Left chassis wall of a serving robot, between base plate and top plate. It helps carry the shelf column and guides the electronics rack. 1,000 a year.

Datum: floor midway between the drive wheels, x forward, y left.

- Base plate: top at z 102; M5 threads at x -122, -80, 70, y 93. Wheel cut-out beyond y 106.
- Top plate: underside z 322; M8 column bolts at x 125 and 205, M4 screw at x 45, all y 65.
- Battery tray: up to y 75.
- Rack: 2 mm plate, underside z 236, slid in from the rear to x 32; M4 screw at x -183, y 93.
- Cross frame: M4 screws at x 88, z 184 and 238, on the inner face at y 80.
- Lidar at x 168, y 0, z 190 looks back to x 40, y 245.
- Motor driver: 101 × 57 mm hole pattern centred at x -10, z 192, outside.
- Floor sensor bracket outside, near x 205, z 288.
- Load at the column bolts: 300 N down, 50 N m tipping rearward.

One 2 mm DC01 sheet, laser-cut and bent, gives wall, foot, rail and top flange in one piece. The wall stands at y 80 to 82, 5 mm outside the battery tray.

The lidar's rearmost ray crosses y 80 at x 126, so the wall stops at x 110 up to z 240. Above that it reaches forward over the lidar to the column bolts. At x 110 the arm is 76 mm high: Z = 2 × 76² / 6 = 1,925 mm³, so even the full 50 N m gives only 26 MPa. Between the bolts, where the arm tapers, it stays under about 35.

Foot and rail turn outward to y 102, short of the wheel cut-out; the top flange turns inward under the bolts. At the rear the wall is low, and its rail at z 236 carries the rack. A slot 2.3 mm high catches the rack's front edge, so one screw a side at the rear holds it.

The rail covers two of the foot screws, so it has 14 mm gaps for the screwdriver. Clinch nuts and standoffs take the driver, sensor bracket, rack and top plate screws.

The part in build123d (millimetres):

```python
"""Side frame left. Low at the rear, where it is a rail for the rack; in front it reaches over the lidar slot and carries the column."""

import math
from build123d import *

SIDES = (1, -1)
CORNERS = ((1, 1), (1, -1), (-1, 1), (-1, -1))
FORE = (1, 0, 0)
LEFT = (0, 1, 0)
RIGHT = (0, -1, 0)
UP = (0, 0, 1)
DOWN = (0, 0, -1)
CUT = Mode.SUBTRACT
CLEAR = {3: 3.4, 4: 4.5, 5: 5.5, 6: 6.6, 8: 9}  # ISO 273 clearance holes
CLINCH = {3: 4.2, 4: 5.4, 5: 6.4}  # holes for self-clinching nuts and standoffs
PLATE_Z = 96
PLATE_T = 6
TOP_Z = 322
PLATE_TOP = PLATE_Z + PLATE_T
FRAME_Y, RAIL_Z, FLANGE_Y, FRAME_SCREWS, FRAME_TOP_X = 80, 236, 93, (-122, -80, 70), 45
BULKHEAD_SCREWS = ((88, 184), (88, 238))
RACK_TOP = RAIL_Z + 2
RACK_SCREW_X = -183
ANGLE_SCREWS = ((-15, 7), (-15, -7))
STEP_X, STEP_Z, STEP_DIP = 205, 288, 30  # two range sensors watch the floor 550 ahead of the front casters; a stop from 1 m/s takes 420
BOARD_INSET = 4.5
DRIVER_BOARD = (110, 66)
LIGHT_BOARD = (90, 18)
DRIVER_AT = (-10, 192)
FOOT_BOLTS = (125, 205)
FOOT_Y = 65


def at(point, way=UP, x=None):
    """A place whose Z points along way."""
    return Location(Plane(origin=point, z_dir=way, x_dir=x or (LEFT if abs(way[0]) > 0.9 else FORE)))


def side_view(y):
    """A sketch plane with X forward and Y up, which extrudes toward -Y."""
    return Plane.XZ.offset(-y)


def grid(length, width, x=0, y=0):
    return [(x + a * length / 2, y + b * width / 2) for a, b in CORNERS]


def board_holes(size, x=0, y=0):
    if size == LIGHT_BOARD:
        return [(x + a * (size[0] / 2 - BOARD_INSET), y) for a in SIDES]
    return grid(size[0] - 2 * BOARD_INSET, size[1] - 2 * BOARD_INSET, x, y)


def slab(x0, x1, y0, y1, z0, z1):
    return Solid.make_box(abs(x1 - x0), abs(y1 - y0), abs(z1 - z0), Plane((min(x0, x1), min(y0, y1), min(z0, z1))))


def rod(point, way, d, length, draft=0):
    """A round bar, d across at point, that widens by the draft angle along way."""
    plane = Plane(at(point, way))
    if draft:
        return Solid.make_cone(d / 2, d / 2 + length * math.tan(math.radians(draft)), length, plane)
    return Solid.make_cylinder(d / 2, length, plane)


def outline(*corners):
    """A sketch from corners (x, y) or (x, y, radius)."""
    runs = []
    for before, corner, after in zip(corners[-1:] + corners[:-1], corners, corners[1:] + corners[:1]):
        p = Vector(corner[:2])
        if len(corner) < 3:
            runs.append((p, None, p))
            continue
        a, b = (Vector(before[:2]) - p).normalized(), (Vector(after[:2]) - p).normalized()
        half = math.acos(a.dot(b)) / 2
        reach = corner[2] / math.tan(half)
        runs.append((p + a * reach, p + (a + b).normalized() * corner[2] * (1 / math.sin(half) - 1), p + b * reach))
    edges = []
    for (start, middle, end), following in zip(runs, runs[1:] + runs[:1]):
        if middle is not None:
            edges.append(Edge.make_three_point_arc(start, middle, end))
        if (following[0] - end).length > 1e-6:
            edges.append(Edge.make_line(end, following[0]))
    face = Face(Wire(edges))
    return face if face.normal_at().Z > 0 else -face


def folded(t, *line):
    """The section of a sheet bent square along its middle line, with an inner radius of one thickness."""
    points = [Vector(p) for p in line]
    ways = [(b - a).normalized() for a, b in zip(points, points[1:])]
    normals = [Vector(-w.Y, w.X) * (t / 2) for w in ways]
    faces = []
    for side in SIDES:
        corners = [tuple(points[0] + normals[0] * side)[:2]]
        for k in range(1, len(ways)):
            inner = ways[k - 1].cross(ways[k]).Z * side > 0
            corners.append((*tuple(points[k] + (normals[k - 1] + normals[k]) * side)[:2], t if inner else 2 * t))
        faces.append(corners + [tuple(points[-1] + normals[-1] * side)[:2]])
    return outline(*faces[0], *faces[1][::-1])


def pad(plane, sketch, amount, mode=Mode.ADD):
    extrude(plane * sketch, amount, dir=plane.z_dir, mode=mode)


def holes(points, way, d, depth, draft=0):
    add([rod(point, way, d, depth, draft) for point in points], mode=CUT)


STEP_ANGLES = [Pos(STEP_X, 0, STEP_Z) * Rot(0, STEP_DIP, 0) * at((0, s * (FRAME_Y + 2), 0), (0, s, 0)) for s in SIDES]
side = 1

t, y, rear, step, notch, nose, rail_end = 2, FRAME_Y + 1, -192, 25, 110, 216, 18
foot, rail, top = PLATE_TOP + 6, RAIL_Z - 6, TOP_Z - 6
with BuildPart() as frame:
    pad(side_view(FRAME_Y + t), outline((rear, foot), (notch, foot, 3), (notch, 240, 10), (nose, 296, 5), (nose, top), (step, top), (step, RACK_TOP + 0.3),
                                        (step + 8, RACK_TOP + 0.3), (step + 8, RAIL_Z), (step, RAIL_Z), (step, rail), (rear, rail)), t)
    pad(Plane.YZ.offset(rear), folded(t, (y, foot + 4), (y, PLATE_TOP + 1), (FLANGE_Y + 9, PLATE_TOP + 1)), notch - 12 - rear)
    pad(Plane.YZ.offset(rear), folded(t, (y, rail - 4), (y, RAIL_Z - 1), (FLANGE_Y + 9, RAIL_Z - 1)), rail_end - rear)
    pad(Plane.YZ.offset(step + 5), folded(t, (y, top - 4), (y, TOP_Z - 1), (FOOT_Y - 13, TOP_Z - 1)), nose - step - 5)
    holes([(x, FLANGE_Y, PLATE_TOP) for x in FRAME_SCREWS], UP, CLEAR[5], t)
    add([slab(x - 7, x + 7, FRAME_Y - 1, FLANGE_Y + 10, rail, RAIL_Z) for x in FRAME_SCREWS[:2]], mode=CUT)  # for the screwdriver
    holes([(RACK_SCREW_X, FLANGE_Y, RAIL_Z), (FRAME_TOP_X, FOOT_Y, TOP_Z)], DOWN, CLINCH[4], t)
    holes([(x, FOOT_Y, TOP_Z) for x in FOOT_BOLTS], DOWN, CLEAR[8], t)
    holes([(x, FRAME_Y, z) for x, z in BULKHEAD_SCREWS], LEFT, CLEAR[4], t)
    holes([(x, FRAME_Y, z) for x, z in board_holes(DRIVER_BOARD, *DRIVER_AT)], LEFT, CLINCH[3], t)
    holes([(STEP_ANGLES[0] * Pos(p)).position for p in ANGLE_SCREWS], RIGHT, CLINCH[4], t)
    if side < 0:
        mirror(about=Plane.XZ, mode=Mode.REPLACE)

result = frame.part
```
